- A mobile robot docks itself to charge. This is the piece that a charging post's sprung pin touches: 58 V, 30 A, several times a day, indoors.
- The pin is 6 mm across and may land 4 mm off centre in any direction.
- Two contacts sit side by side, 28 mm between centres, in an insulating block. Each stands in a groove 16.3 wide and 2 deep, over a 6.2 mm hole, with 10 mm of block behind the groove's floor.
- Behind the block: an M6 ring lug 1.5 thick between two M6 nuts, each 5.2 high.
- The contacts show through a slot 50 wide and 24 high.
- It must not turn when its nuts are tightened.
- Two per robot, 2,000 a year.

A pin 6 across and 4 off centre needs a face of at least 14, so the head is 16 square. Two heads at 28 pitch leave 12 mm between them and span 44 of the slot's 50.

The square also stops the contact from turning, because it fits the 16.3 groove with 0.3 to spare. It is 10 high and stands 8 proud of the block.

The stem is 24 long: 10 through the block, 11.9 for nuts and lug, and about 2 left over. Its first 4 mm are plain and the rest is M6. At 30 A the thread's 20 mm² carry 1.5 A/mm², which is light.

Square brass bar suits this: it is sawn off, the stem turned and threaded, and the head faced, with no milling. Brass conducts well and cuts easily. The black nickel plating chosen so far is wrong for the face: it is a thin decorative finish that makes poor contact and soon wears through, so at 30 A the spot under the pin could run hot. Before the contact is made, the plating must change to 5 µm of silver over 2 µm of nickel; silver tarnishes too, but its film is soft and the pin presses through it.

CAD program (FreeCAD, mm):

```python
"""Charge contact."""

import FreeCAD as App
import Part
from FreeCAD import Vector

CONTACT_HEAD = (16, 10)
CONTACT_STEM = 24

width, high = CONTACT_HEAD
head = Part.makeBox(width, width, high, Vector(-width / 2, -width / 2, 0))
stem = Part.makeCylinder(6 / 2, CONTACT_STEM - 0.8, Vector(0, 0, 0.8 - CONTACT_STEM))
tip = Part.makeCone(4.4 / 2, 6 / 2, 0.8, Vector(0, 0, -CONTACT_STEM))

result = head.multiFuse([stem, tip]).removeSplitter()
Part.show(result)
```
